A vacuum gauge with a KF16 flange (ISO 2861) has to hang under a chamber floor. Please design the adapter between them; we build 150 a year.

Datum is the floor's underside, counting downward. The floor is 15 thick, with an M12 × 1 thread through it and a groove in its underside for an O-ring of 15 bore and 2 cord; the groove's outer edge is 20.8 across. Support plates surround the place down to 7.5; their opening is 124 across, but its edge comes within 16.4 of the thread's axis. The gauge is held by a standard hinged clamp, 42 across and 15 wide, with a wing nut that is worked by hand. The flange face may lie up to 60 down.

Gauge and clamp weigh about 0.2 kg. Pressure inside goes down to 0.00001 mbar.

One turned piece of 304 joins the screwed port to the KF16 flange without a weld that could leak.

At the top, a 24 mm collar covers the O-ring's 20.8 mm groove and pulls up metal to metal, so the groove sets the squeeze. The M12 × 1 thread ends 12 mm in, 3 short of the floor's inner face, and has a 2 mm relief next to the collar. Flats of 19 mm, from 3 to 12 down, take a thin spanner, 4 mm at most: with the support plates in place, only the lowest 4.5 mm of the flats is free below them, and a common 19 mm spanner is too thick.

The flange follows the standard: 30 mm rim 3 thick, 17.2 × 2.5 recess, back at 15 degrees. Its face is 36 mm down. The clamp then starts at about 30, some 23 below the support plates, which leaves room for fingers.

The bore is 7 mm. At the thread relief, 10.4 mm across, it leaves a 1.7 mm wall, ample for 0.2 kg.

The model, in build123d:

```python
"""Gauge stub."""

import math
from build123d import *

BOTH = (1, -1)
RELIEF_W = 2
RELIEF_DEPTH = 0.8
STUB_THREAD = 12
STUB_L = 36
STUB_END, STUB_BORE, STUB_COLLAR, STUB_SPANNER, STUB_FLATS = -12, 7, 24, 19, (3, 12)
KF_D = 30
KF_RIM = 3
KF_RECESS = 17.2
KF_RECESS_D = 2.5
KF_NECK = 20
KF_SLOPE = math.tan(math.radians(15))


def slab(x, y, z, mode=Mode.ADD):
    """A block between two values on each axis."""
    with Locations((sum(x) / 2, sum(y) / 2, sum(z) / 2)):
        Box(*(abs(b - a) for a, b in (x, y, z)), mode=mode)


def span(width):
    return -width / 2, width / 2


def outline(points, plane=Plane.XY):
    """A polygon of (u, v), or (u, v, radius) where the corner is round."""
    with BuildSketch(plane) as sketch:
        area = sum(a[0] * b[1] - a[1] * b[0] for a, b in zip(points, [*points[1:], points[0]]))
        Polygon(*[p[:2] for p in points[::1 if area > 0 else -1]], align=None)
        for u, v, radius in (p for p in points if len(p) == 3):
            fillet(sketch.vertices().sort_by_distance((u, v, 0))[0], radius)
    return sketch.sketch


def turn(points, mode=Mode.ADD):
    """Revolves an outline of (radius, z) about z."""
    revolve(outline(points, Plane.XZ), axis=Axis.Z, mode=mode)


def kf_flange(z, way):
    """The outline of a KF16 flange with its face at z and its neck that way, from the recess round to the neck."""
    back = KF_RIM + KF_SLOPE * (KF_D - KF_NECK) / 2
    return [(KF_RECESS / 2, z + way * KF_RECESS_D), (KF_RECESS / 2, z), (KF_D / 2, z), (KF_D / 2, z + way * KF_RIM), (KF_NECK / 2, z + way * back)]


def threaded_end(d, end):
    """The outline of a fine thread under a shoulder at z = 0, from its relief to its tip."""
    r, root = d / 2, d / 2 - RELIEF_DEPTH
    return [(root, 0), (root, -RELIEF_W), (r, -RELIEF_W), (r, end + RELIEF_DEPTH), (root, end)]


bore, collar = STUB_BORE / 2, STUB_COLLAR / 2
with BuildPart() as stub:
    turn([(bore, STUB_L - KF_RECESS_D), *kf_flange(STUB_L, -1), (KF_NECK / 2, STUB_FLATS[1]), (collar, STUB_FLATS[1] - 3), (collar, 0),
          *threaded_end(STUB_THREAD, STUB_END), (bore, STUB_END)])
    for j in BOTH:
        slab(span(KF_NECK), (j * STUB_SPANNER / 2, j * KF_NECK), STUB_FLATS, Mode.SUBTRACT)

result = stub.part
```
